- Holds one end of the shaft on which a lift's hydraulic cylinders push. There are two per machine, 20 a year.
- Datum: the shaft's centre. The shaft's end is 40 in diameter.
- It sits on the inner face of a steel arm 20 thick. At this place the arm's upper edge runs 2 below the shaft's centre and its lower edge 108 below.
- The cylinder's eye ends 30 from the arm's face.
- Push: 35 kN, away from the arm's middle and 14° to 28° above the arm's line.
- The two lugs must line up across the machine.
- Service: indoors, some thousand lifts a year.

The shaft's centre lies just above the arm's edge, so the arm itself can't hold it. A plate on the arm's face has to reach up round the bore.

I make it 25 thick, which leaves 5 to the cylinder's eye. After chamfers about 20 of the 40 bore bears: 35,000 / (40 × 20) = 44 N/mm², modest for S355. The top is rounded and leaves 22 of steel over the bore.

Below, the plate widens to 180 and goes down 95. Its foot ends some 13 above the arm's lower edge, which leaves a ledge for the weld. The push runs mostly along the arm, so the wide foot gives the seams their length.

The blank is laser-cut, countersunk on the arm's side and welded on; once it is welded, the arm covers nearly half of that mouth. The bore is finished afterwards, on the welded arm, so that weld distortion doesn't tilt the shaft. It is bored from the open side, and the tool stops in the rear countersink, short of the arm's face.

The part in CadQuery (millimetres):

```python
"""Lift lug."""

import cadquery as cq

CENTRE_BUSH = (40, 46)
LIFT_LUG_T, LIFT_STUB_D = 25, CENTRE_BUSH[0]

lug = (
    cq.Workplane("YZ")
    .polyline([(90, -95), (90, -20), (35, 42), (-35, 42), (-90, -20), (-90, -95)])
    .close()
    .extrude(LIFT_LUG_T / 2, both=True)
    .faces(">X")
    .workplane(origin=(0, 0, 0))
    .hole(LIFT_STUB_D)
)

# Countersinks of 90 degrees in both faces
lug = lug.edges("%CIRCLE").chamfer(2)

# Rounded top corners
lug = lug.edges("|X").edges(">Z").fillet(30)

result = lug
```
